Fingers turn this part to set a hand plane's cutting depth, often without looking.

- It runs on a fixed stud with a left-hand 7.14 × 1.058 mm thread. The stud stands 25.5 mm out of a flat boss.
- It moves a fork with two tines, 11.6 mm apart. Their ends are rounded, 6.3 mm along the stud. At mid travel they are centred 11.25 mm from the boss.
- From mid travel it moves 6 mm toward the boss, where it stops against it, and 6.2 mm away.
- The fork rocks, so its ends must be free to roll.
- Room for the fingers' part: 36 mm across, on the side of the fork away from the boss.
- Torque 0.5 N m; axial load from the fork about 40 N.
- 8,000 a year.

Every surface is round about one axis, so I turn it from free-cutting brass bar, C360, which runs well on a steel stud and does not rust under the fingers.

The rim is 32 mm across and 8.5 mm wide. At 0.5 N m the fingers push with 0.5/0.016 = 31 N. Two narrow grooves divide the rim into three knurled bands.

A 16 mm hub reaches toward the boss; the whole wheel is 21 mm long. The fork's groove is 6.5 mm wide, so the 6.3 mm ends can roll with 0.2 mm of play. Its root is 11 mm across, which fits between the tines and leaves 1.9 mm of brass over the thread. A 2 mm flange closes the groove and meets the boss at the stop.

A hollow in the back, 29 mm across and 6 mm deep, makes the wheel lighter and leaves 15 mm of thread.

The part in OpenSCAD (millimetres):

```openscad
// Depth wheel. Along z from its back; the three bands are knurled.

$fn = 96;
eps = 0.01;

FINE = [7.14, 1.058];
EDGE_BREAK = 0.4;
WHEEL_D = 32;
RIM = 8.5;
WHEEL_HOLLOW = [29, 6];
BAND_GROOVE = [0.9, 31];
HUB_D = 16;
WHEEL_L = 21;
GROOVE = [12.5, 6.5, 11];
WHEEL_GROOVES = concat(
    [for (k = [1, 2])
        [k * (RIM + BAND_GROOVE[0]) / 3 - BAND_GROOVE[0], BAND_GROOVE[0], BAND_GROOVE[1]]],
    [GROOVE]
);

module rim() {
    hull() {
        cylinder(h = RIM, d = WHEEL_D - 2 * EDGE_BREAK);
        translate([0, 0, EDGE_BREAK])
            cylinder(h = RIM - 2 * EDGE_BREAK, d = WHEEL_D);
    }
}

module hub() {
    hull() {
        cylinder(h = WHEEL_L, d = HUB_D - 2 * EDGE_BREAK);
        cylinder(h = WHEEL_L - EDGE_BREAK, d = HUB_D);
    }
}

module groove(z, width, root) {
    translate([0, 0, z])
        difference() {
            cylinder(h = width, r = WHEEL_D);
            translate([0, 0, -eps])
                cylinder(h = width + 2 * eps, d = root);
        }
}

module wheel() {
    difference() {
        union() {
            rim();
            hub();
        }

        for (g = WHEEL_GROOVES)
            groove(g[0], g[1], g[2]);

        translate([0, 0, -eps])
            cylinder(h = WHEEL_HOLLOW[1] + eps, d = WHEEL_HOLLOW[0]);
        translate([0, 0, -eps])
            cylinder(h = WHEEL_L + 2 * eps, d = FINE[0]);
    }
}

wheel();
```
